Two folding blades hang on this part of a drone's rotor, each pulling outward with about 2.5 kN at 4,600 rpm. With zero at the top of the motor's drum, a 10 mm pilot stands up 3 mm on the axis and M3 threads lie at (±8, ±13.5); the blades pivot 40 mm either side of the axis on 8 mm steel sleeves with M5 screws through them, their roots are 24 mm wide with a round end and fill 19.5 to 28.5 mm in height, over washers 1.5 mm thick and 20 mm across. A flat bar at 29 mm ties the sleeves' tops together and needs an M4 fixing on the axis, each blade must turn 90° either way and stop soon after, and 1,200 hubs are needed a year in weather and spray.

Sleeve seats, stops and pilot recess must all be true to one axis, so the hub is milled from 6061-T6.

A 42 x 3 mm foot takes the four M3 screws, whose heads sit just beside a beam 20 mm wide. Beyond the foot the beam is 5 mm thick. The blades pull 18.5 mm above its middle. Alone, it would bend at 2,500 x 18.5 / 83, or more than 500 MPa, so it relies on the bar to hold the sleeves' tops.

The blade pads are 10 mm thick with their tops at 18 mm. Each has a seat 3 mm deep for the sleeve, so that the sleeve and not the screw takes the side load, and 7 mm of M5 thread below.

Two pillars, 5 mm thick, rise to the bar 0.5 mm clear of the round roots. A root's flank meets the pillar's corner 2.8° past 90°, so no separate stops are needed. A 9 mm post in the middle carries the bar's M4 thread.

The part in CadQuery (millimetres):

```python
"""Propeller hub. Foot, beam, two blade pads, the pillars that stop the blades, and the post under the bar."""

import cadquery as cq

LEAD_IN = 0.5
PITCH = {3: 0.5, 4: 0.7, 5: 0.8, 8: 1.25}
CLEAR = {3: 3.4, 4: 4.5, 5: 5.5}
BELL_T = 2
PILOT_D = 10
PILOT_L = 5
PROP_SCREWS = [(x, y) for x in (-8, 8) for y in (-13.5, 13.5)]
PIVOT_R = 40
ROOT_R = 12
ROOT_T = 9
THRUST_T = 0.5
PIVOT_D = 8
PAD_SEAT = 3
WAVE_GAP = 0.7
WEAR_T = 0.8
FOOT_D = 42
FOOT_T = 3
BEAM_W = 20
BEAM_Z = 8
PAD_LOW = 8
PAD_Z = 18
ROOT_GAP = 0.5  # running room between a moulded root and its pillar
PILLAR_FROM = 22.5
PILLAR_TO = PIVOT_R - ROOT_R - ROOT_GAP
POST_D = 9
BAR_Z = PAD_Z + WAVE_GAP + WEAR_T + ROOT_T + THRUST_T


def turned(outline):
    """Revolves an outline of (radius, z) about z."""
    return cq.Workplane("XZ").polyline(outline).close().revolve(360, (0, 0), (0, 1))


def bore(d, depth):
    """A flat-bottomed seat with its lead-in."""
    return turned([(0, 0), (d / 2 + LEAD_IN, 0), (d / 2, -LEAD_IN), (d / 2, -depth), (0, -depth)])


def tap_drill(size, depth):
    """Diameter and full depth of the hole for a blind thread."""
    return round(size - PITCH[size], 1), depth + 3 * PITCH[size]


def blind_tap(size, depth):
    core, deep = tap_drill(size, depth)
    return turned([(0, 0), (size / 2, 0), (size / 2, -depth), (core / 2, -depth), (core / 2, -deep), (0, -deep - 0.182 * core)])


M4_TAP = 9
HUB_RECESS = PILOT_L - BELL_T + 0.5

# Side view of the beam, one pillar and one pad; the ends are rounded by the slot
half = [
    (PILLAR_TO, FOOT_T),
    (PILLAR_TO, PAD_LOW),
    (PIVOT_R + BEAM_W, PAD_LOW),
    (PIVOT_R + BEAM_W, PAD_Z),
    (PILLAR_TO, PAD_Z),
    (PILLAR_TO, BAR_Z),
    (PILLAR_FROM, BAR_Z),
    (PILLAR_FROM, BEAM_Z),
]
side_view = (
    cq.Workplane("XZ")
    .polyline(half + [(-x, z) for x, z in reversed(half)])
    .close()
    .extrude(BEAM_W, both=True)
)

hub = (
    cq.Workplane("XY")
    .slot2D(2 * PIVOT_R + BEAM_W, BEAM_W)
    .extrude(BAR_Z)
    .intersect(side_view)
    .union(cq.Workplane("XY").circle(FOOT_D / 2).extrude(FOOT_T))
    .union(cq.Workplane("XY").circle(POST_D / 2).extrude(BAR_Z))
    .cut(bore(PILOT_D, HUB_RECESS).rotate((0, 0, 0), (1, 0, 0), 180))
)

hub = (
    hub.copyWorkplane(cq.Workplane("XY", origin=(0, 0, FOOT_T)))
    .pushPoints(PROP_SCREWS)
    .hole(CLEAR[3], FOOT_T)
    .copyWorkplane(cq.Workplane("XY", origin=(0, 0, PAD_Z)))
    .pushPoints([(PIVOT_R, 0), (-PIVOT_R, 0)])
    .hole(5, PAD_Z - PAD_LOW)
)
for x in (PIVOT_R, -PIVOT_R):
    hub = hub.cut(bore(PIVOT_D, PAD_SEAT).translate((x, 0, PAD_Z)))

result = hub.cut(blind_tap(4, M4_TAP).translate((0, 0, BAR_Z)))
```
